On the belt of a worn hip device, this plate joins a steel hanger to the cloth and keeps the front buckle tidy. Datum: the upper rivet. Angles run forward round the belt's curve.

- Cloth face: 106 mm radius.
- Hanger: steel, its outer face at 108.5 mm radius, held by two 3 mm rivets. The second is 4 degrees forward and 14.5 mm lower.
- Buckle strap: 30 mm webbing, its middle 21.5 mm above the datum. It is folded double, 2.5 mm thick, and sewn to the cloth from 11 degrees forward to 8.5 behind. The fold must not lift.
- Buckle: 36 mm wide, 8 mm thick, its rear end 17 degrees forward. It should rest on something firm, without standing far off the belt.
- The stitches take the belt's pull; this piece shares the hanger's 32 N upright load.
- 40 a year, in reach of hands and clothes.

The piece has to sit on two levels, the steel hanger and the cloth 2.5 mm below it, and both are curved. Sintered PA12 gives those faces directly, and 40 a year would not pay for a mould.

Over the hanger it is a 3 mm plate with two 3.2 mm rivet holes. It spreads the rivet heads' clamping over the thin leaf, and 16 N per rivet is little for it. From there an open frame runs up and forward. Its rear post crosses the doubled webbing at 108.5 mm radius, just at the fold's own height, and so keeps it down.

Ahead of the hanger the frame steps inward and stands on the cloth. Its front bar is cut down to 1.8 mm where the buckle's end rests, so the buckle stays low. The large window saves material and leaves the webbing free. The outline's corners are rounded to 3 mm, and beside the buckle to 1.5 mm, so that they don't catch clothes. The edges round the outer face, and those of the front bar, are rounded to 1 mm, because hands and clothes rub on them and would find a sharp edge all round. Above the buckle's end a rib of full height would be only 1.5 mm wide, too narrow for a round on both sides, so the front bar runs on past the buckle there at its 1.8 mm. On the outer face only the rivet holes keep sharp edges, under the rivets' heads.

The part in build123d (millimetres):

```python
"""Left anchor."""

import math
from functools import cache
from build123d import *

SUB, CUT = Mode.SUBTRACT, Mode.INTERSECT
UP = (Align.CENTER, Align.CENTER, Align.MIN)
BELT_FRONT = (0, -45, 105)
FACING_T = 1
DOUBLER_T = 2
HANGER_T = 0.5
FRONT_STRAP_Z = 127
ANCHOR_T = 3
ANCHOR_BAR_T = 1.8
ANCHOR_FOOT = -54
ANCHOR_STEP = -56.5  # ahead of this only the low front bar passes the buckle
ANCHOR_ROUND = 1  # on the outer edges, for hands and clothes
ANCHOR_CORNER = 1.5  # in the outline, beside the buckle
ANCHOR_BAR_LINE = [(-64, 146.7), (-52, 146.7), (-52, 143.3), (-59, 143.3), (-60, 114), (-65.5, 104), (-70, 104), (-66, 114)]  # its ends, at x = -52 and z = 104, lie inside the frame
ANCHOR_LINE = [(-64, 147), (-33, 147), (-32, 119), (-24, 110), (-32, 82), (-45, 85), (-73, 99), (-66, 114)]
ANCHOR_WINDOW = [(-59, 143), (-38, 143), (-39, 128), (-49, 109), (-53, 94), (-66, 101), (-60, 114)]
RIVETS = [(253.5, 105.5), (249.5, 91)]  # degrees on the front curve, height
RIVET_HOLE = 3.2
BUCKLE_W = 36


def polar(r, degrees, centre=(0, 0)):
    return (centre[0] + r * math.cos(math.radians(degrees)), centre[1] + r * math.sin(math.radians(degrees)))


def rod(d, z0, z1, mode=Mode.ADD):
    """A cylinder on the current locations' z, from z0 to z1."""
    with Locations((0, 0, min(z0, z1))):
        Cylinder(d / 2, abs(z1 - z0), align=UP, mode=mode)


def block(xs, ys, zs, mode=Mode.ADD):
    with Locations([tuple((a + b) / 2 for a, b in (xs, ys, zs))]):
        Box(*(abs(b - a) for a, b in (xs, ys, zs)), mode=mode)


def broken(points):
    """The outline with a chamfer at each corner that has a third number."""
    out = []
    for k, p in enumerate(points):
        for q in (points[k - 1], points[(k + 1) % len(points)]) if len(p) > 2 else (None,):
            f = p[2] / math.dist(p[:2], q[:2]) if q else 0
            out.append((p[0] + f * (q[0] - p[0]), p[1] + f * (q[1] - p[1])) if q else p)
    return out


def outline(points, plane=Plane.XY, radius=0):
    """A sketch through the points; radius rounds all its corners."""
    with BuildSketch(plane) as sketch:
        Polygon(*broken(points), align=None)
        if radius:
            fillet(sketch.vertices(), radius)
    return sketch.sketch


def rivets_at():
    """z points out of the belt, from the cloth's inner face."""
    return [Location(Plane((*polar(BELT_FRONT[2], turn, BELT_FRONT), z), z_dir=(*polar(1, turn), 0))) for turn, z in RIVETS]


ANCHOR_FROM = BELT_FRONT[2] + FACING_T + DOUBLER_T + HANGER_T
BUCKLE_BACK = BELT_FRONT[2] + FACING_T


@cache
def make_left_anchor():
    """An open frame: its plate clamps the hanger and keeps the buckle's loop down, and the buckle's end rests on its front bar.
    x runs back and z up; the belt's curve is centred on x = 0, y = -45. The brief's datum, the upper rivet, lies at 253.5 degrees and z = 105.5; degrees grow rearward here."""
    with BuildPart() as hollow:
        with Locations(BELT_FRONT[:2]):
            rod(2 * ANCHOR_FROM, 0, 200)
        block((-200, ANCHOR_FOOT), (-200, 0), (0, 200), SUB)
        with Locations(BELT_FRONT[:2]):
            rod(2 * BUCKLE_BACK, 0, 200)
    bare = lambda x, z: x < -52.1 and z > 104.1  # all of the bar but its hidden ends, which stay square
    with BuildSketch(Plane.XZ) as bar_line:
        Polygon(*ANCHOR_BAR_LINE, align=None)
        fillet([v for v in bar_line.vertices() if bare(v.X, v.Y)], 3)
    with BuildPart() as bar:
        extrude(bar_line.sketch, 170, dir=(0, -1, 0))
        with Locations(BELT_FRONT[:2]):
            rod(2 * (BUCKLE_BACK + ANCHOR_BAR_T), 0, 200, CUT)
        fillet([edge for edge in bar.faces().sort_by(Axis.Y)[0].edges() if bare(edge.center().X, edge.center().Z)], ANCHOR_ROUND)
    buckle_low = FRONT_STRAP_Z - BUCKLE_W / 2 - 0.5
    with BuildPart() as anchor:
        extrude(outline(ANCHOR_LINE, Plane.XZ, 3), 170, dir=(0, -1, 0))
        extrude(outline(ANCHOR_WINDOW, Plane.XZ, 2), 170, dir=(0, -1, 0), mode=SUB)
        block((-200, ANCHOR_STEP), (-200, 0), (buckle_low, 200), SUB)  # room for the buckle
        fillet([edge for edge in anchor.edges().filter_by(Axis.Y) if abs(edge.center().X - ANCHOR_STEP) < 1e-4], ANCHOR_CORNER)
        for pick, radius in ((max, 3), (min, ANCHOR_CORNER)):  # the rear corner is sharpest, as the face slants there: its round needs the larger radius
            fillet([pick((edge for edge in anchor.edges().filter_by(Axis.Y) if abs(edge.center().Z - buckle_low) < 1e-4), key=lambda edge: edge.center().X)], radius)
        with Locations(BELT_FRONT[:2]):
            rod(2 * (ANCHOR_FROM + ANCHOR_T), 0, 200, CUT)
        fillet(anchor.faces().sort_by(Axis.Y)[0].edges(), ANCHOR_ROUND)  # before the rivet holes, which stay sharp under the heads
        add(bar.part)
        add(hollow.part, mode=SUB)
        with Locations(rivets_at()):
            rod(RIVET_HOLE, 0, 10, SUB)
    return anchor.part


result = make_left_anchor()
```
